Background: a carriage on a ball screw may run into the housing at the end of its travel. This part takes the push.

Requirements, measured from the screw's axis and the housing's flat face:
- It is held in the housing by a coaxial socket, 13 mm across and 2.8 deep, with a 14 mm groove from 1.3 to 2.8 below the face. It goes in by hand.
- The 10 mm screw turns through it without touching.
- The carriage presses with 1.1 kN when the screw stalls. Its face is rubber, 1.2 thick on a steel plate, and ends 7 below the axis.
- A grease nipple stands 4 mm out of the carriage's face, 7 to the left of the axis and 7 above it. It sits on the steel plate, under the rubber. Its hexagon, 4.5 across flats and 5.2 across corners, takes up the first 0.8 of the 4 mm, and its head is 3.5 across. It must touch neither this part nor the housing in a stall.
- The floor of the channel lies 13 below the axis, and its walls are 43 apart.
- Grease is present. 10,000 a year.

A stall at 1.1 kN has to be stopped within the nipple's spare room, so I want a stiff elastomer: injection moulded urethane of 95 Shore A. At 6 mm thick it leaves the nipple 2 mm from the housing. I estimate that the stall squeezes it by about 1.3 mm, which is still to be tested. The rubber on the carriage's face gives way too, and only 0.7 mm is left for that. The test therefore has to measure the gap between nipple and housing, not the pad's squeeze alone.

The pad is 18 mm wide. Both upper corners are scalloped, leaving a land 8 mm wide at the top, and the nipple passes through one of the scallops. At rest the corners of its hexagon can come within 0.2 mm of the scallop, and squeezed urethane bulges, so the same test has to show whether they stay clear. The bore is 11 mm, 0.5 clear of the screw all round at rest. Its wall can bulge inward too, so the test also has to show that the screw turns free as it backs out of a stall.

A 13.2 mm spigot grips the 13 mm socket, and its 14 mm bead snaps into the groove, so no screw or glue is needed. A round spigot could let the pad turn and bring a corner in front of the nipple. The foot therefore reaches down to 1 mm over the channel's floor and stops the pad after about 7 degrees; within that, the spigot's grip has to hold it.

CAD program (FreeCAD, mm):

```python
"""Idle buffer, drawn upside down.

The origin lies on the screw's axis, in the housing's flat face; y points down and z toward the carriage.
AXIS_Z, BLOCK_BOTTOM and IDLE_BUFFER_TOP are heights over the underside of the rail, whose channel has its floor at 8.
"""

import math

import FreeCAD as App
import Part
from FreeCAD import Vector

LEAD_IN = 0.3
AXIS_Z = 21
BLOCK_BOTTOM = 9
SPIGOT_D, SPIGOT_L, SPIGOT_GRIP = 13, 2.5, 0.2  # holds a buffer
BEAD_D = 14
BEAD_FROM = 1.3
BUFFER_T, BUFFER_BORE = 6, 11
IDLE_BUFFER_W, IDLE_BUFFER_TOP, SCALLOP_R, SCALLOP_LAND = 18, 28.5, 3.5, 8


def turned(*profile):
    """A solid of revolution about z from (diameter, z) corners."""
    points = [Vector(d / 2, 0, z) for d, z in profile]
    face = Part.Face(Part.makePolygon(points + points[:1]))
    return face.revolve(Vector(0, 0, 0), Vector(0, 0, 1), 360)


def buffer_spigot():
    d = SPIGOT_D + SPIGOT_GRIP
    return turned((0, 0), (d, 0), (d, -BEAD_FROM), (BEAD_D, -BEAD_FROM), (BEAD_D, -BEAD_FROM - LEAD_IN), (SPIGOT_D - LEAD_IN, -SPIGOT_L), (0, -SPIGOT_L))


side = IDLE_BUFFER_W / 2
top = AXIS_Z - IDLE_BUFFER_TOP
foot = AXIS_Z - BLOCK_BOTTOM  # its foot, just over the rail's floor, keeps it upright

# room for the nipple
land = SCALLOP_LAND / 2
arc_end = land + SCALLOP_R
arc_mid = arc_end - SCALLOP_R * math.sqrt(0.5)
left_scallop = Part.Arc(Vector(-arc_end, -land, 0), Vector(-arc_mid, -arc_mid, 0), Vector(-land, top, 0))
right_scallop = Part.Arc(Vector(land, top, 0), Vector(arc_mid, -arc_mid, 0), Vector(arc_end, -land, 0))

body = Part.makePolygon([
    Vector(arc_end, -land, 0),
    Vector(side, -land, 0),
    Vector(side, foot, 0),
    Vector(-side, foot, 0),
    Vector(-side, -land, 0),
    Vector(-arc_end, -land, 0),
])
land_edge = Part.LineSegment(Vector(-land, top, 0), Vector(land, top, 0))
outline = Part.Wire(body.Edges + [left_scallop.toShape(), land_edge.toShape(), right_scallop.toShape()])

buffer = Part.Face(outline).extrude(Vector(0, 0, BUFFER_T))
buffer = buffer.fuse(buffer_spigot()).removeSplitter()
bore = Part.makeCylinder(BUFFER_BORE / 2, SPIGOT_L + BUFFER_T + 2, Vector(0, 0, -SPIGOT_L - 1))

result = buffer.cut(bore).removeSplitter()
Part.show(result)
```
